Needed: the fixed internal gear of a planetary gearbox's first stage, which is also a length of the gearbox's outer body. Zero is the seam to the body in front; positive runs toward the motor.

- Meshes with three planets of 27 teeth, module 0.9, 20°, on a 20.25 mm orbit round an 18-tooth sun. Their teeth lie from 3.4 to 14 mm.
- Tooth force: 93 N a mesh in steady duty, 230 N at peak.
- Front body: 85.5 mm outside, with a socket 82 mm wide and 2 mm deep.
- Rear housing: its seam at 23 mm, with a spigot 81.97 mm wide and 2 mm long. It clamps a plate 81.7 mm wide and 1 mm thick, whose front face is at 20 mm.
- Four M5 screws on a 75 mm circle from 22.5°, and a 4 mm dowel on it at 0°, pass right through.
- A 61 mm carrier turns inside.
- Greased, sealed against splashes. Yearly need: 2,000.

The planets and sun fix the tooth count: 18 + 2 × 27 = 72. At 93 N the hollow flank sees about 225 MPa, and about 350 at peak. Tempered 42CrMo4 bears that as it is, so the ring needs no hardening after cutting and keeps its shape.

It is turned from tempered tube, drilled, broached and blackened. A broach must pull right through, so the teeth run the whole length of the bore although the planets use only 10.6 mm of them. The 63 mm tip bore clears the carrier by 1 mm all round.

In front, a 2 mm spigot fits the next body's socket. Behind, a recess 3 mm deep takes the plate and the housing's spigot, and centres both. The outer rim stops 0.15 mm short of the front body, so the spigot's end bears and sealant fills the seam.

The M5 clearance holes leave 1.2 mm of steel to the tooth roots.

The model, in build123d:

```python
"""Input ring."""

import math
from build123d import *

SLIP = 0.03  # spigots, off the shaft
LEAD = 0.5  # lead-in chamfer
MOUTH = 0.3
EDGE = 0.2  # broken edge
M5_CLEAR = 5.5
BODY_D = 85.5
OUT_HOUSING_L = 28
OUT_RING_L = 59
IN_RING_L = 23
OUT_RING_X = OUT_HOUSING_L
IN_RING_X = OUT_RING_X + OUT_RING_L
IN_HOUSING_X = IN_RING_X + IN_RING_L
SPIGOT_D, SPIGOT_L, SEAM = 82, 2, 0.15  # the spigots' ends bear, and sealant fills the seams outside them
RING_PCD = 75
RING_START = 22.5
REAR_SCREWS = 4
DOWEL_CLEAR = 4.2
DOWEL_ANGLE = 0
MODULE = 0.9
PRESSURE_ANGLE = 20
RING_THINNING = 0.025
RING_TEETH = 72
RING_TIP_D, RING_ROOT_D = MODULE * (RING_TEETH - 2), MODULE * (RING_TEETH + 2.5)
WEAR_T = 1
WEAR_X = IN_HOUSING_X - SPIGOT_L - WEAR_T


def polar(radius, degrees):
    return radius * math.cos(math.radians(degrees)), radius * math.sin(math.radians(degrees))


def circle_of(pcd, count, start=0):
    return [polar(pcd / 2, start + 360 * k / count) for k in range(count)]


DOWEL_HOLES = circle_of(RING_PCD, 1, DOWEL_ANGLE)
REAR_HOLES = circle_of(RING_PCD, REAR_SCREWS, RING_START)


def half_section(points):
    with BuildSketch(Plane.XZ) as sketch:
        Polygon(*[(p[0] / 2, p[1]) for p in points], align=None)
        for d, z, size in (p for p in points if len(p) == 3):
            corner = sketch.vertices().sort_by_distance((d / 2, z, 0))[0]
            chamfer(corner, size) if size > 0 else fillet(corner, -size)
    return sketch.sketch


def face_at(z, looks=1):
    """The face at z that looks along +z or -z, with x and y as the piece's."""
    return lambda x, y: Location((x, y, z), (0, 0, 0) if looks > 0 else (180, 0, 0))


def drill_point(d):
    """The height of a 140 degree point."""
    return d / 2 * math.tan(math.radians(20))


def drill(face, places, d, depth, point=False, lead=0):
    """Holes into a face, with a lead-in chamfer if one is given; a blind one ends in its drill's point."""
    mouth = [(d, -lead), (d + 2 * lead, 0)] if lead else [(d, 0)]
    with BuildPart() as tool:
        revolve(half_section([(0, -depth - point * drill_point(d)), (d, -depth), *mouth, (0, 0)]), Axis.Z)
    with Locations(*[face(*p) for p in places]):
        add(tool.part, mode=Mode.SUBTRACT)


def flank(teeth, root_d, tip_d, thinning, count):
    """Points (radius, degrees from the tooth's middle) up an involute flank."""
    pitch_r, angle = MODULE * teeth / 2, math.radians(PRESSURE_ANGLE)
    base_r = pitch_r * math.cos(angle)
    start = max(base_r, root_d / 2)
    radii = [start + (tip_d / 2 - start) * k / (count - 1) for k in range(count)]
    involute = lambda a: math.tan(a) - a
    half = (math.pi * MODULE / 2 - thinning) / (2 * pitch_r) + involute(angle)
    return [(r, math.degrees(half - involute(math.acos(min(base_r / r, 1))))) for r in radii]


def toothed(teeth, root_d, tip_d, thinning):
    """A gear's outline, with a tooth on +x."""
    (r0, a0), (r1, a1), (r2, a2) = flank(teeth, root_d, tip_d, thinning, 3)
    step = 360 / teeth
    with BuildSketch() as sketch:
        with BuildLine():
            for mid in (k * step for k in range(teeth)):
                for side in (-1, 1):
                    ThreePointArc(polar(r0, mid + side * a0), polar(r1, mid + side * a1), polar(r2, mid + side * a2))
                    if r0 > root_d / 2:
                        Line(polar(root_d / 2, mid + side * a0), polar(r0, mid + side * a0))
                RadiusArc(polar(r2, mid - a2), polar(r2, mid + a2), -r2)
                Line(polar(root_d / 2, mid + a0), polar(root_d / 2, mid + step - a0))
        make_face()
    return sketch.sketch


RING_FORM = (RING_TEETH, RING_TIP_D - 0.2, RING_ROOT_D, -RING_THINNING)


def recess(z, depth, bore=RING_TIP_D):
    """The socket for a spigot in a ring's end at z, from the rim to the bore."""
    return [(BODY_D, z, EDGE), (SPIGOT_D, z, LEAD), (SPIGOT_D, z + depth), (bore, z + depth, LEAD)]


IN_RING_FLOOR = WEAR_X - IN_RING_X
IN_RING = [(RING_TIP_D, -SPIGOT_L, LEAD), (SPIGOT_D - SLIP, -SPIGOT_L, LEAD), (SPIGOT_D - SLIP, SEAM), (BODY_D, SEAM, EDGE)] + recess(IN_RING_L, -SPIGOT_L - WEAR_T)

with BuildPart() as ring:
    revolve(half_section(IN_RING), Axis.Z)
    extrude(toothed(*RING_FORM), amount=IN_RING_L, both=True, mode=Mode.SUBTRACT)
    rear = face_at(IN_RING_FLOOR)
    drill(rear, REAR_HOLES, M5_CLEAR, IN_RING_L)
    drill(rear, DOWEL_HOLES, DOWEL_CLEAR, IN_RING_L, lead=MOUTH)

result = ring.part
```
